The moving half of a robot's joint module is driven by a servo on one side, carried by a plain bush on the other, and bolted to the next module in front. All sizes are from the joint axis (Y), X forward, Z up.

- Drive side: a round plastic horn with its face at y = 24, a pilot 7.2 mm across and 1.6 mm high, and six 1.5 mm holes on a 14 mm circle, for ST2.2 tapping screws put in from outside.
- Bush side: the bush seats at y = -23, on an M3 screw along the axis. A fixed arm lies beyond y = -24.
- Front: the next module's face at x = 36, z -33 to 19, with M3 holes at y ±16, z 14 and -28. Two 5.5 mm screw heads (y 1 and -6, z 4.5) and a servo corner (y 9 to 12, z -13 to -10) stand out of that face, also when it is turned a quarter about y 0, z -7.
- The servo sweeps between y = -18 and 21, and its frame out to x = 33.

It turns 90° each way and may be jammed at 0.4 N m. Make 300 a year.

Two supports and a front face make a U. I fold it from one piece of 2 mm 5052 aluminium, laser cut, with two bends. Its arms lie at y = -23 to -21 and 24 to 26, and the front plate's inside is at x = 34, clear of the sweep.

The horn's seat and the bush's thread must share one axis, and two folds can't promise that. So the 7.3 mm seat, the three 2.4 mm screw holes round it, the M3 thread and the four coupling holes are all drilled in one jig after bending. Three screws are enough: 0.4 / (3 x 0.007) is 19 N each.

Both arms taper to a 20 mm boss and have a window between 7.5 mm bars. One bar alone would carry the jam at 400 / 18.75 = 21 MPa. In the front plate a cross-shaped opening, 30 x 20 mm and 20 x 40 mm, clears the neighbour's screw heads and servo corner either way round. The 2.2 mm holes, three in the far arm and six in the near one, follow the horn's ring.

The part in CadQuery (millimetres):

```python
"""Head."""

import math
import cadquery as cq

SECTION = 52
PITCH = 72
SHEET = 2
BEND_R = 2  # inside
CORNER_R = 2
PIVOT_RISE = 7  # the axis lies above the middle of the section, which leaves room for the slanted servo
HALF = PITCH / 2
SIDE = SECTION / 2
TOP, BOTTOM = SIDE - PIVOT_RISE, -SIDE - PIVOT_RISE
FOLD = SHEET + BEND_R  # from the outer face of a wall to where its bend ends
ARM_ROOT = HALF - FOLD
BOSS_R = 10
ARM_BAR = 7.5
WINDOW_X = 25
WINDOW_R = 1
RING_R = 7
RING_HOLE = 2.2
RING = range(0, 360, 60)
HORN_SCREWS = RING[::2]  # these three take the horn's screws, from outside the head's far arm
ARM_GAP = 1  # between the body's arm and the head's
HEAD_NEAR = -SIDE + SHEET + ARM_GAP  # outer face of the head's inner arm
M3_CLEAR = 3.4
COUPLING_WIDE, COUPLING_HIGH = 32, 42
CROSS_BAR = 20
CROSS_WIDE, CROSS_HIGH = 30, 40
HORN_PILOT = 7.2
HORN_SEAT = HORN_PILOT + 0.1  # in the head's far arm, in line with the thread for the bush's screw
M3 = 3
TAPPING_CLEAR = 2.4


def sin(angle):
    return math.sin(math.radians(angle))


def cos(angle):
    return math.cos(math.radians(angle))


def side_plane(y):
    """X and Z at that Y; its normal is -Y."""
    return cq.Workplane("XZ", origin=(0, y, 0))


def on_circle(radius, angle):
    return (radius * cos(angle), radius * sin(angle))


COUPLING_HOLES = [(y * COUPLING_WIDE / 2, z * COUPLING_HIGH / 2 - PIVOT_RISE) for z in (-1, 1) for y in (-1, 1)]
HORN_HOLES = [on_circle(RING_R, angle) for angle in HORN_SCREWS]
PLAIN_RING = RING[1::2]


def touch_angle(z, turn):
    """Where the arm's edge from its root at that Z touches the boss."""
    return math.degrees(math.atan2(z, ARM_ROOT)) + turn * math.degrees(math.acos(BOSS_R / math.hypot(ARM_ROOT, z)))


def head_side():
    """The head's full width, with the outline of its arms in X and Z."""
    return (
        side_plane(SIDE)
        .moveTo(*on_circle(BOSS_R, top_angle))
        .lineTo(ARM_ROOT, TOP)
        .lineTo(HALF, TOP)
        .lineTo(HALF, BOTTOM)
        .lineTo(ARM_ROOT, BOTTOM)
        .lineTo(*on_circle(BOSS_R, low_angle))
        .threePointArc((-BOSS_R, 0), on_circle(BOSS_R, top_angle))
        .close()
        .extrude(SIDE - HEAD_NEAR)
    )


def arm_window():
    """The opening between the bars of the arms, the boss and the bend."""
    inset = BOSS_R - ARM_BAR
    swing = math.degrees(math.acos(inset / BOSS_R))
    return (
        side_plane(SIDE)
        .moveTo(WINDOW_X, (inset - WINDOW_X * cos(top_angle)) / sin(top_angle))
        .lineTo(*on_circle(BOSS_R, top_angle - swing))
        .threePointArc((BOSS_R, 0), on_circle(BOSS_R, low_angle + swing))
        .lineTo(WINDOW_X, (inset - WINDOW_X * cos(low_angle)) / sin(low_angle))
        .close()
        .extrude(SIDE - HEAD_NEAR)
        .edges("|Y")
        .fillet(WINDOW_R)
    )


def end_cross():
    """The cross opening in the head's end plate."""
    plane = cq.Workplane("YZ", origin=(HALF, 0, -PIVOT_RISE))
    return (
        plane.rect(CROSS_WIDE, CROSS_BAR)
        .extrude(-SHEET)
        .union(plane.rect(CROSS_BAR, CROSS_HIGH).extrude(-SHEET))
        .edges("|X")
        .fillet(CORNER_R / 2)
    )


top_angle = touch_angle(TOP, 1)
low_angle = touch_angle(BOTTOM, -1)

inside = (
    cq.Workplane("XY")
    .box(HALF - SHEET + 2 * BOSS_R, SIDE - HEAD_NEAR - 2 * SHEET, SECTION, centered=False)
    .translate((-2 * BOSS_R, HEAD_NEAR + SHEET, BOTTOM))
    .edges(">X and |Z")
    .fillet(BEND_R)
)

head = head_side().edges(">X and |Z").fillet(FOLD).cut(inside).cut(arm_window()).cut(end_cross())

# inner arm
near_ring = [on_circle(RING_R, angle) for angle in RING]
head = head.cut(side_plane(HEAD_NEAR).pushPoints(near_ring).circle(RING_HOLE / 2).extrude(-SHEET))
head = head.cut(side_plane(HEAD_NEAR).circle(M3 / 2).extrude(-SHEET))  # tapped, for the bush's screw

# far arm, carries the horn
far_ring = [on_circle(RING_R, angle) for angle in PLAIN_RING]
head = head.cut(side_plane(SIDE).pushPoints(far_ring).circle(RING_HOLE / 2).extrude(SHEET))
head = head.cut(side_plane(SIDE).circle(HORN_SEAT / 2).extrude(SHEET))
head = head.cut(side_plane(SIDE).pushPoints(HORN_HOLES).circle(TAPPING_CLEAR / 2).extrude(SHEET))

# end plate
head = head.cut(
    cq.Workplane("YZ", origin=(HALF, 0, 0)).pushPoints(COUPLING_HOLES).circle(M3_CLEAR / 2).extrude(-SHEET)
)

result = head
```
